- Carries the neck's turning drive and both shoulder drives of a small robot.
- Datum: middle of the shoulder axis; x left, y back, z up.
- Posts: 15 mm square, x = ±33, tops at z = -24, M4 bolts along y at z = -38.
- Servos: 24.8 wide, 35 high, 10 from shaft to nose and 35 to tail; horn face 20.5 from mid-height. Neck: horn face up at z = -29, tail back. Shoulders: horn faces outward at x = ±86, tails down. Each needs 0.8 mm of shift along its shaft and has a tail clamp with two M3 screws 37 apart.
- Bonded bearing sleeves: 44.5 across, 0.5 to 24 beyond each horn face; covers with four M3 screws, 38 square. Cover and clamp screws hold in M3 heat-set inserts, 4 long, in 4 mm holes.
- Arm leads enter the shoulder sleeves from below and behind, 5.5 to 15 beyond the horn.
- Chest: M3 screws along y at (±38, z = -11).
- Head's leads: an upright bundle 7.6 across at x = -33, y = 43, held to the block by a 2.5 mm cable tie at z = -59.
- Each arm: 1.05 N m. Arms swing beyond x = ±115. 20 a year.

Three axes have to keep their places to each other, so one PETG print holds them all and nothing needs aligning. It is printed upright, with the layers running along the beam between the shoulders.

Each servo slides into its pocket tail-side last, and the pocket leaves 0.8 mm free over both the horn's face of the case and the opposite one. The horn can then be drawn up to its hub before the clamp is tightened. Beyond each horn a barrel with a 44.8 mm bore takes the sleeve in 0.15 mm of adhesive, inside a wall of about 2.9 mm. The barrel ends in a 48 mm square for the cover's screws.

The arm hangs on the wall behind its pitch servo, which I make 4 mm thick. It is the weakest place and should be load-tested. An opening 130 degrees wide in each shoulder barrel faces down and back for the leads. Sockets 26 mm deep take the posts, and the beam is 21 mm deep at the chest screws.

The part in FreeCAD (millimetres):

```python
"""Shoulder block. Here z counts from the ground, so the brief's datum lies at z = 364."""

import math

import FreeCAD as App
import Part
from FreeCAD import Vector

SIDES = (1, -1)
X, Y, Z = Vector(1, 0, 0), Vector(0, 1, 0), Vector(0, 0, 1)
SHOULDER_Z = 364
SHOULDER_PITCH = (-45, 150)
SERVO_NOSE, SERVO_TAIL, SERVO_WIDTH, SERVO_HEIGHT, SERVO_NOSE_R = 10, 35, 24.8, 35, 7
SERVO_FACE = SERVO_HEIGHT / 2
HORN_D = 19.2
HORN_T = 3.5
HORN_FACE = SERVO_FACE + 3
PLAY = 0.2  # round a servo in its pocket
LEAD_IN = 0.6  # at the mouth of a pocket
CLEAR = {3: 3.4, 4: 4.5}
TIE_D = 13
TIE_W = 2.5
TIE_T = 1
BUNDLE_D = 7.6  # the neck's leads
BEARING_WIDTH = 7  # 6806
INBOARD_BORE, INBOARD_LANDS = 25, (27.3, 29.7)  # 6705, next to the horn
BEARING_FOOT, INBOARD_FOOT = 17, 0.5
BEARING_TOP = BEARING_FOOT + BEARING_WIDTH
SLEEVE_D = 44.5
SLEEVE_GAP = 0.15
SERVO_FLOAT = 0.8  # either way along the axis: the servo is drawn up to its hub, and then clamped through slots
MOUTH = (5.5, 15, 65)
MOUTH_TURN = 90 - sum(SHOULDER_PITCH) / 2  # from straight down toward the back: the middle of the travel of the opening in the arm's hollow shaft, which takes the leads
COVER_SIDE = 48
COVER_T = 2.4
COVER_PITCH = 38
POCKET_WALL = 3
BARREL_D = SLEEVE_D + 2 * POCKET_WALL
CLAMP_X, CLAMP_T, CLAMP_PITCH, CLAMP_TONGUE = SERVO_TAIL + PLAY, 3, 37, 25
TUBE = 15
TUBE_X = 33
TUBE_TOP = 340
SOCKET_WALL, SOCKET_DEPTH = 3, 26
SOCKET_HALF = TUBE / 2 + SOCKET_WALL
FRAME_BOLTS_Z = 326
BLOCK_Z = (TUBE_TOP - SOCKET_DEPTH, 360)
SHOULDER_HORN_X, NECK_HORN_Z = 86, 335
SHOULDER_ROOT_T = 4  # the wall behind a pitch servo, by which the whole arm hangs on the beam
CHEST_MOUNTS = [(hand * 38, 353) for hand in SIDES]  # chest front to frame


def site(at, axis, across):
    """A place whose z points along the axis."""
    return App.Placement(at, App.Rotation(across, axis.cross(across), axis, "ZXY"))


def placed(shape, place):
    return shape.transformed(place.toMatrix())


def block(xs, ys, zs):
    """A box between two values each of x, y and z."""
    spans = (xs, ys, zs)
    return Part.makeBox(*[abs(b - a) for a, b in spans], Vector(*[min(span) for span in spans]))


def about(half):
    return -half, half


def rod(d, start, end, at=Vector(0, 0, 0), axis=Z):
    """A cylinder along the axis through a point."""
    return Part.makeCylinder(d / 2, end - start, at + axis * start, axis)


def screw_hole(at, size, grip):
    """A clearance hole under a screw head that bears at the point, from behind."""
    return rod(CLEAR[size], -grip, 0.1, at, Y)


def tie_post(place, start, end):
    """A post along a bundle, with a groove for the tie."""
    post = block((BUNDLE_D - TIE_D / 2, TIE_D / 2 + TIE_T), about(TIE_D / 2 + TIE_T), (start, end))
    low, high = about(TIE_W / 2 + 0.5)
    post = post.cut(rod(2 * TIE_D, low, high).cut(rod(TIE_D, low, high)))
    middle = App.Placement(Vector((TIE_D - BUNDLE_D) / 2, 0, 0), App.Rotation())
    return placed(post, place * middle)


def rounded_rectangle(width, length, corner, z):
    x, y = width / 2, length / 2
    a, b = x - corner, y - corner
    return Part.Wire([
        Part.makeLine(Vector(-a, -y, z), Vector(a, -y, z)),
        Part.makeCircle(corner, Vector(a, -b, z), Z, 270, 360),
        Part.makeLine(Vector(x, -b, z), Vector(x, b, z)),
        Part.makeCircle(corner, Vector(a, b, z), Z, 0, 90),
        Part.makeLine(Vector(a, y, z), Vector(-a, y, z)),
        Part.makeCircle(corner, Vector(-a, b, z), Z, 90, 180),
        Part.makeLine(Vector(-x, b, z), Vector(-x, -b, z)),
        Part.makeCircle(corner, Vector(-a, -b, z), Z, 180, 270),
    ])


def lead_in(place, width, length, corner=0.2):
    """The chamfered mouth of a rectangular pocket that opens toward the place's z."""
    outlines = [
        rounded_rectangle(width + 2 * more, length + 2 * more, corner + more, more - LEAD_IN)
        for more in (0, LEAD_IN)
    ]
    return placed(Part.makeLoft(outlines, True, True), place)


def sector(radius, half_angle):
    """A sector about the x axis that reaches at least to that radius."""
    angles = [math.radians(half_angle * k) for k in (-1, 0, 1)]
    rim = [Vector(1.5 * radius * math.cos(a), 1.5 * radius * math.sin(a), 0) for a in angles]
    return Part.Face(Part.makePolygon([Vector(0, 0, 0), *rim, Vector(0, 0, 0)]))


DRIVES = {  # on the horn's face, with x toward the servo's tail
    "neck": site(Vector(0, 0, NECK_HORN_Z), Z, Y),
    **{hand: site(Vector(hand * SHOULDER_HORN_X, 0, SHOULDER_Z), X * hand, -Z) for hand in SIDES},
}
COVER_SCREWS = [Vector(x, y, BEARING_TOP + COVER_T) for x in about(COVER_PITCH / 2) for y in about(COVER_PITCH / 2)]
CLAMP_SCREWS = [Vector(CLAMP_X + CLAMP_T, y, -HORN_FACE) for y in about(CLAMP_PITCH / 2)]
FRAME_BOLTS = [Vector(x, SOCKET_HALF, FRAME_BOLTS_Z) for x in about(TUBE_X)]
MOUNT_SCREWS = [Vector(x, SOCKET_HALF, z) for x, z in CHEST_MOUNTS]
NECK_TIE = site(Vector(-33, 43, 305), Z, -Y)  # z runs along the bundle, and x points to the post


def drive_housing():
    """The walls round a servo, its hub and its bearings, with the horn's face at z = 0."""
    walls = block((-SERVO_NOSE - POCKET_WALL, CLAMP_X), about(SERVO_WIDTH / 2 + POCKET_WALL), (-2 * HORN_FACE, 0))
    clamp = block((CLAMP_X - 10, CLAMP_X), about(CLAMP_PITCH / 2 + 4.5), (-HORN_FACE - 5, -HORN_FACE + 5))
    barrel = rod(BARREL_D, -POCKET_WALL, BEARING_TOP)
    flange = Part.Face(rounded_rectangle(COVER_SIDE, COVER_SIDE, (COVER_SIDE - COVER_PITCH) / 2, BEARING_TOP))
    flange = flange.extrude(Vector(0, 0, -BEARING_WIDTH - 2))
    return walls.multiFuse([clamp, barrel, flange]).removeSplitter()


def drive_room():
    """What is cut from that housing. The servo slides in from its tail's side, and is centred by its horn in the hub."""
    end = CLAMP_X + CLAMP_T
    reach = SERVO_FACE + SERVO_FLOAT
    servo = block((-SERVO_NOSE - PLAY, end), about(SERVO_WIDTH / 2 + PLAY), (-HORN_FACE - reach, -HORN_FACE + reach))
    nose = [e for e in servo.Edges if e.BoundBox.XMax < 0 and e.BoundBox.ZLength > SERVO_HEIGHT]
    servo = servo.makeFillet(SERVO_NOSE_R + PLAY, nose)
    bed = SLEEVE_D + 2 * SLEEVE_GAP
    parts = [
        lead_in(site(Vector(CLAMP_X, 0, -HORN_FACE), X, Y), SERVO_WIDTH + 2 * PLAY, SERVO_HEIGHT + 2 * SERVO_FLOAT),
        block((0, end), about(HORN_D / 2 + 0.6), (-HORN_T, INBOARD_FOOT)),
        block((CLAMP_TONGUE - 0.5, end), about(SERVO_WIDTH / 2 + PLAY), (-HORN_T, SERVO_FLOAT)),
        rod(INBOARD_BORE + 1, SERVO_FACE - HORN_FACE + SERVO_FLOAT, 0),
        rod(INBOARD_LANDS[1] + 0.3, -0.5, INBOARD_FOOT),
        rod(bed, INBOARD_FOOT, BEARING_TOP),
        Part.makeCone(bed / 2, bed / 2 + LEAD_IN, LEAD_IN, Vector(0, 0, BEARING_TOP - LEAD_IN)),
    ]
    parts += [rod(4, -CLAMP_T - 6.5, -CLAMP_T, at, X) for at in CLAMP_SCREWS]
    parts += [rod(4, -COVER_T - 6.5, -COVER_T, at) for at in COVER_SCREWS]
    return servo.multiFuse(parts).removeSplitter()


def tube_sockets(floor, mouth):
    """The seats of the spine tubes, which open downward."""
    half = TUBE / 2 + 0.15
    sockets = []
    for x in about(TUBE_X):
        sockets.append(block((x - half, x + half), about(half), (floor, mouth)))
        sockets.append(lead_in(site(Vector(x, 0, mouth), -Z, X), 2 * half, 2 * half))
    return sockets


pocket = SHOULDER_HORN_X - HORN_FACE - SERVO_FACE - SERVO_FLOAT
beam = block(about(SHOULDER_HORN_X - 2 * HORN_FACE + 1), about(SOCKET_HALF), (BLOCK_Z[0], NECK_HORN_Z + 10))
pieces = []
for hand in SIDES:
    pieces.append(block((hand * (COVER_SIDE / 2 + 4), hand * (SHOULDER_HORN_X - 2 * HORN_FACE + 1)), about(SOCKET_HALF), BLOCK_Z))
    pieces.append(block((hand * (pocket - SHOULDER_ROOT_T), hand * pocket), about(SERVO_WIDTH / 2 + POCKET_WALL), (SHOULDER_Z - CLAMP_X, SHOULDER_Z + SERVO_NOSE + POCKET_WALL)))
housing = drive_housing()
pieces += [placed(housing, drive) for drive in DRIVES.values()]
tie, floor = NECK_TIE.Base, NECK_HORN_Z - 2 * HORN_FACE
pieces.append(block((tie.x - TIE_D / 2 - TIE_T, -SERVO_WIDTH / 2), (SERVO_TAIL - 10, tie.y - BUNDLE_D / 2), (floor, floor + 5)))
pieces.append(tie_post(NECK_TIE, floor - tie.z, 6))
beam = beam.multiFuse(pieces).removeSplitter()

room = drive_room()
cuts = [placed(room, drive) for drive in DRIVES.values()]
low, high, half = MOUTH
for hand in SIDES:
    mouth = DRIVES[hand] * App.Placement(Vector(0, 0, low), App.Rotation(Z, hand * MOUTH_TURN))
    cuts.append(placed(sector(BARREL_D / 2, half).extrude(Z * (high - low)), mouth))
cuts += tube_sockets(TUBE_TOP, BLOCK_Z[0])
cuts += [screw_hole(at, 4, 2 * SOCKET_HALF) for at in FRAME_BOLTS]
cuts += [screw_hole(at, 3, 2 * SOCKET_HALF) for at in MOUNT_SCREWS]
for piece in cuts:
    beam = beam.cut(piece)

result = beam.removeSplitter()
Part.show(result)
```
